- One of four landing legs of a 26 kg spraying drone. It also holds a corner of the liquid tank.
- It leans outward 20 degrees from upright. Distances run up its axis from the skid's axis.
- Foot clamp: for a 20 mm round, with a stop at 11 mm; grips to 44 mm.
- Tank clamp: for a 20 mm round, centred at 306 mm, about 30 mm long.
- Body socket: 20.25 mm bore, from about 400 mm to its seat at 436 mm. An M4 bolt crosses it at 414 mm, fore and aft.
- Hard landing: 765 N straight up on this foot alone, with no lasting bend.
- After a worse landing it is swapped at a rental depot, so spares must be cheap.
- Fertiliser, mud, hose water.
- Yearly need: 12,000.

The landing load settles the wall. The foot's 765 N has a part of 765 x sin 20° = 262 N across the leg, and the lower edge of the tank clamp is 0.291 m away: 76 N·m. The other part, 719 N, pushes along the leg.

| Wall of a 20 mm tube | Section modulus | Stress from both |
|---|---|---|
| 1.0 mm | 270 mm³ | 294 MPa |
| 1.5 mm | 375 mm³ | 211 MPa |

6061-T6 yields at 276 MPa, so 1 mm fails and 1.5 mm leaves a margin. A heavier wall would only add mass.

The leg is straight stock tube, sawn to 425 mm: from the stop at 11 mm to the seat at 436. The clamps grip it anywhere round its girth, so its one feature is a 4.1 mm cross hole, 22 mm from the upper end. That hole is beyond the tank clamp, away from the greatest bending.

With no bends or welds, a depot can keep spares that fit all four corners. It is anodised against fertiliser.

The model, in CadQuery:

```python
"""Leg: z runs up its axis from its lower end, 11 mm above the skid's axis."""

import cadquery as cq

LEG_D = 20
LEG_WALL = 1.5
LEG_L = 425
LEG_BOLT = 22


def tube(d, wall, length):
    return cq.Workplane("XY").circle(d / 2).circle(d / 2 - wall).extrude(length)


bolt_hole = (
    cq.Workplane("XZ")
    .center(0, LEG_L - LEG_BOLT)
    .circle(4.1 / 2)
    .extrude(LEG_D, both=True)
)
leg = tube(LEG_D, LEG_WALL, LEG_L).cut(bolt_hole)

result = leg
```
